This axle connects a hollow-shaft gearbox to a driven wheel of a transport robot. Each robot has two, so 600 a year.

Positions run along the axis. Zero is the face on which the bearing carrier is mounted, and outward is positive:
- Gearbox: bore 20 mm with a 6 mm keyway, from −102 to −18.
- Double-row bearing 25 × 52 × 20.6, from 5.4 to 26. It alone locates the axle.
- Shaft seal for a 30 mm shaft, from 27 to 34. The carrier ends at 34.
- Wheel hub: bore 30 mm, its inner face at 43, held by eight M6 screws on a 50 mm circle. The screws reach 8 mm past that face.
- The wheel's centre plane is at 32.

On a level floor the wheel carries up to 2 kN, and the gearbox can give 116 N m. Gearbox and wheel must come off without pressing the bearing out.

The seats for gearbox, bearing and seal grow outward, so this is a turned part with all seats cut in one setting between centres. That keeps bearing, seal and wheel concentric.

Torque decides the material. Counting the 20 mm stem as 16.5 mm where the key slot is cut, 116 N m gives 131 MPa of shear, which 42CrMo4 carries easily. A 50 mm key presses on the gearbox's shaft with about 105 MPa. The wheel's load adds little, as it acts only 16 mm from the bearing's middle.

The stem is 19.97 mm and slides into the gearbox. The bearing seat is 25.01 mm for a press fit; a shoulder at 26 and a circlip groove behind the bearing hold the axle both ways. The land of 30 mm runs in the seal.

A flange of 66 mm, 8 mm thick, starts 1 mm clear of the carrier and gives the M6 screws 8 mm of thread. A pilot 6 mm long centres the hub.

CAD program (CadQuery, mm):

```python
"""Axle."""

import cadquery as cq

LEAD_IN, TIGHT = 0.5, 0.01  # chamfer of the seal land and the pilot; interference of the bearing seat and the key
BARREL_D = 66
WHEEL_BEARING = (25, 52, 20.6)
BEARING_SEAT = 26
SEAL = (30, 42, 7)
BEARING_Z = BEARING_SEAT - WHEEL_BEARING[2]
AXLE_D, AXLE_END, AXLE_FLANGE, AXLE_PILOT, AXLE_KEY, AXLE_KEY_Z = 20, -100, (35, 43), 6, (6, 6, 50), -55
AXLE_GROOVE = 23.9
AXLE_KEYWAY = 3.5
SLIP = 0.03
HUB_PCD = 50
HUB_SCREWS = 8
GROOVE_W = 1.3


def turned(profile):
    """A body of revolution about z from (diameter, z) corners."""
    return (
        cq.Workplane("XZ")
        .polyline([(d / 2, z) for d, z in profile])
        .close()
        .revolve(360, (0, 0, 0), (0, 1, 0))
    )


seat, land, c, (f0, f1) = WHEEL_BEARING[0] + TIGHT, SEAL[0], LEAD_IN, AXLE_FLANGE
stem, groove = AXLE_D - SLIP, AXLE_GROOVE
axle = turned([
    (0, AXLE_END), (stem - 2, AXLE_END), (stem, AXLE_END + 1), (stem, 0), (seat - 2, 0), (seat, 1),
    (seat, BEARING_Z - GROOVE_W), (groove, BEARING_Z - GROOVE_W), (groove, BEARING_Z), (seat, BEARING_Z), (seat, BEARING_SEAT),
    (land - 2 * c, BEARING_SEAT), (land, BEARING_SEAT + c), (land, f0), (BARREL_D, f0), (BARREL_D, f1),
    (land - SLIP, f1), (land - SLIP, f1 + AXLE_PILOT - c), (land - SLIP - 2 * c, f1 + AXLE_PILOT), (0, f1 + AXLE_PILOT)])

keyway = (
    cq.Workplane("YZ", origin=(AXLE_D / 2 - AXLE_KEYWAY, 0, AXLE_KEY_Z))
    .slot2D(AXLE_KEY[2], AXLE_KEY[0] - TIGHT, 90)
    .extrude(5)
)
screw_holes = (
    cq.Workplane("XY", origin=(0, 0, f0))
    .polarArray(HUB_PCD / 2, 0, 360, HUB_SCREWS)
    .circle(3)
    .extrude(f1 - f0)
)

result = axle.cut(keyway).cut(screw_holes)
```
